A vessel clamp slides down a pole and needs something to rest and turn on. That is this part's job.

- The pole is 26 mm across, of aluminium with a 4 mm wall.
- The clamp's underside lies on top of the part, with a boss 33 mm across round the pole.
- Two M4 set screws, 8 mm long, are threaded into the pole's wall on opposite sides, 5 mm below the clamp. They stand out to 16.3 mm from the pole's axis and must carry the part.
- With a full vessel, clamp and accessories weigh about 70 N.
- The clamp is swung by hand through 18°. It should not scratch or need grease.
- Production: 200 a year.

The clamp has to turn on it dry, so I choose acetal, turned from rod. The top face has about 240 mm², and 70 N gives 0.3 MPa.

The bore is 26.1 mm for a sliding fit on the pole. The outside matches the clamp's boss at 33 mm, so the two read as one and no edge stands out.

Two 4.3 mm holes, drilled in a jig, let the set screws pass into the pole. The collar hangs on the 3.2 mm of each screw that lies within its wall: 70 / (2 x 4 x 3.2) = under 3 MPa, which acetal bears for years. A height of 10 mm puts the screws in the middle, with 2.8 mm of material above and below each hole. The rims have 0.8 mm chamfers.

The part in build123d (millimetres):

```python
"""Stop collar."""

import math
from build123d import *

POLE_D = 26
BOSS_D = 33
STOP_COLLAR_H = 10
STOP_SCREWS = (-45, 135)
DOWN = (Align.CENTER, Align.CENTER, Align.MAX)


def polar(r, bearing, z=0):
    return Vector(r * math.cos(math.radians(bearing)), r * math.sin(math.radians(bearing)), z)


def way(bearing, climb=0):
    return polar(math.cos(math.radians(climb)), bearing, math.sin(math.radians(climb)))


def facing(point, direction, across=None):
    """A place at a point, with its +z along a direction."""
    return Location(Plane(origin=Vector(point), z_dir=Vector(direction), x_dir=across))


def radial(r, bearing, z):
    return facing(polar(r, bearing, z), way(bearing))


def lathe_section(*points):
    """Half of a round piece's section, from (diameter, z); a third number breaks that corner, or rounds it if negative."""
    with BuildSketch() as section:
        Polygon(*[(p[0] / 2, p[1]) for p in points], align=None)
        for d, z, size in (p for p in points if len(p) == 3):
            corner = section.vertices().sort_by_distance((d / 2, z, 0))[0]
            chamfer(corner, size) if size > 0 else fillet(corner, -size)
    return Plane.XZ * section.sketch


def hole(d, depth, *places, point=False):
    with Locations(*places):
        Cylinder(d / 2, depth, align=DOWN, mode=Mode.SUBTRACT)
        if point:
            with Locations((0, 0, -depth)):
                Cone(0, d / 2, 0.3 * d, align=DOWN, mode=Mode.SUBTRACT)


def plain_ring(d, bore, height, edge=0.4):
    with BuildPart() as ring:
        revolve(lathe_section((bore, 0), (d, 0, edge), (d, height, edge), (bore, height)), Axis.Z)
    return ring.part


with BuildPart() as collar:
    add(plain_ring(BOSS_D, POLE_D + 0.1, STOP_COLLAR_H, 0.8))
    hole(4.3, 5, *[radial(BOSS_D / 2, bearing, STOP_COLLAR_H / 2) for bearing in STOP_SCREWS])

result = collar.part
```
